An encoder at the back of a servo motor needs a closed, splash-proof cover that comes off for service. Distances run rearward from the joint with the rear shield.

- The shield's 47.97 mm spigot reaches 5.5 mm into the cover and carries an O-ring of 1.5 mm cord, centred at 3.2 mm.
- The shield has four M3 threads, 6 mm deep, on a 55 mm circle at 28° and every 90° (anticlockwise from horizontal, seen from the rear).
- The encoder reaches 28 mm back; its plug socket reaches 22 mm from the axis.
- Outside, the motor is 58 mm square. Long keys for four M5 cap screws, on a 63 mm circle on the diagonals, must pass.
- At most 40 mm long.
- No load beyond handling. 10,000 a year.

This is a cup with one precise bore, so it is die-cast in A380, then faced, bored, drilled and powder coated, with the bore and the joint face masked: the spigot has only 0.04 mm of play, less than a coat takes.

It is 32 mm long: 28 mm for the encoder, 1.5 mm of air and a 2.5 mm floor. The mouth is bored to 48.01 mm for 9 mm, past the O-ring, with a slow taper at the edge so that the ring is not cut. Behind that the wall stays as cast, and at the floor still leaves over 23 mm of radius for the plug socket.

The outside is a square with grooved corners. Its 1° draft opens the grooves toward the rear, where the keys enter.

M3 x 30 screws run through from the back, with their heads 7.2 mm down in 6 mm counterbores, and catch 5.2 mm of thread. Eight cored holes open at the joint face: four belong to these screws, and four only even out the thick metal beside the bore.

The model, in build123d:

```python
"""Rear cover."""

import math
from functools import cache
from build123d import *

SQUARE = 58
LENGTH = 168  # flange face to the back of the cover
MOUNT_CIRCLE = 63  # IEC 72 flange: four holes for M5 on the diagonals
MOUNT_ANGLE = 45
GROOVE_R = 5  # corner grooves: the 10 mm that DIN 974 gives an M5 cap screw; coated, they take washers to 9.2
GROOVE_FLANK = 4.4  # their flanks close in to this, which keeps metal round the M4 screws in the front end of the motor's housing, which has the same section
RIDGE_R = 2
H7 = 0.01  # bearing seat and spigot bore, over nominal
BREAK = 0.3
CLEAR = {2: 2.2, 2.5: 2.7, 3: 3.4, 4: 4.5}
STOCK = 0.6  # on faces that are machined
DRAFT = 1
CORE_DRAFT = 3
POCKET_R = 1.2
HOUSING_END = 130
REAR_CIRCLE = 55
SHIELD_SCREW_ANGLE = 62
COVER_SCREW_ANGLE = 90 - SHIELD_SCREW_ANGLE
REAR_SINK = (6, 3.2)
SHIELD_T = 6
SHIELD_END = 11.5  # face that carries the encoder
COVER_BORE = 48
COVER_Z = HOUSING_END + SHIELD_T
COVER_L = LENGTH - COVER_Z
COVER_WALL = 2.5
COVER_R = 1
COVER_CORE = (4.6, 13)  # cored holes: four for the screws, four that even out the walls
COVER_SINK = 7.2


def tan(degrees):
    return math.tan(math.radians(degrees))


def polar(radius, angle):
    return radius * math.cos(math.radians(angle)), radius * math.sin(math.radians(angle))


def ring_of(diameter, first, count=4):
    return [polar(diameter / 2, first + 360 / count * k) for k in range(count)]


def turned(points):
    """A half section (radius, z), to be revolved."""
    with BuildSketch(Plane.XZ) as section:
        Polygon(*points, align=None)
    return section.sketch


def cross(z=0, grow=0):
    """The body's section: a square with a groove at each corner."""
    corner = polar(MOUNT_CIRCLE / 2, MOUNT_ANGLE)[0]
    with BuildSketch(Plane.XY.offset(z)) as section:
        Rectangle(SQUARE + 2 * grow, SQUARE + 2 * grow)
        with GridLocations(2 * (corner - GROOVE_FLANK) + SQUARE, 2 * (corner - GROOVE_FLANK) + SQUARE, 2, 2):
            RectangleRounded(SQUARE - 2 * grow, SQUARE - 2 * grow, GROOVE_FLANK - grow, mode=Mode.SUBTRACT)
        with GridLocations(2 * corner, 2 * corner, 2, 2):
            Circle(GROOVE_R - grow, mode=Mode.SUBTRACT)
        fillet([v for v in section.sketch_local.vertices() if max(abs(v.X), abs(v.Y)) > corner + 0.1], RIDGE_R + grow)
    return section.sketch


def cast_cross(length, full):
    """The section as cast, from its stock to length; it has its full size at z = full."""
    with BuildPart() as block:
        extrude(cross(-STOCK), length + STOCK)
        draft(block.faces().filter_by(Plane.XY, reverse=True), Plane.XY.offset(full), DRAFT)
    return block.part


def cone(d, z, length, lean):
    """A round pad or core that narrows from z over length, either way."""
    with BuildPart() as pad:
        revolve(turned([(0, z), (d / 2, z), (d / 2 - abs(length) * tan(lean), z + length), (0, z + length)]), Axis.Z)
    return pad.part


@cache
def cover_casting():
    floor, bore = COVER_L - COVER_WALL, (COVER_BORE - STOCK) / 2
    with BuildPart() as casting:
        add(cast_cross(COVER_L, -SHIELD_T))
        fillet(casting.edges().group_by(Axis.Z)[-1], COVER_R)
        with BuildSketch(Plane.XZ) as room:
            Polygon((0, -STOCK), (bore, -STOCK), (bore - (floor + STOCK) * tan(DRAFT), floor), (0, floor), align=None)
            fillet(room.vertices().sort_by(Axis.X)[-2], POCKET_R)
        revolve(axis=Axis.Z, mode=Mode.SUBTRACT)
        with Locations(*ring_of(REAR_CIRCLE, SHIELD_SCREW_ANGLE), *ring_of(REAR_CIRCLE, COVER_SCREW_ANGLE)):
            add(cone(COVER_CORE[0], -STOCK, COVER_CORE[1], CORE_DRAFT), mode=Mode.SUBTRACT)
    return casting.part


def cover_bore():
    bore, depth = (COVER_BORE + H7) / 2, SHIELD_END - SHIELD_T + 3.5
    return [(bore + BREAK, 0), (bore, BREAK / tan(20)), (bore, depth), (bore - 1, depth + 1)]


with BuildPart() as cover:
    add(cover_casting())
    revolve(turned([(SQUARE, 0), *cover_bore(), (0, cover_bore()[-1][1]), (0, -5), (SQUARE, -5)]), Axis.Z, mode=Mode.SUBTRACT)
    with Locations((0, 0, COVER_L)):
        with Locations(*ring_of(REAR_CIRCLE, COVER_SCREW_ANGLE)):
            CounterBoreHole(CLEAR[3] / 2, REAR_SINK[0] / 2, COVER_SINK, COVER_L)

result = cover.part
```
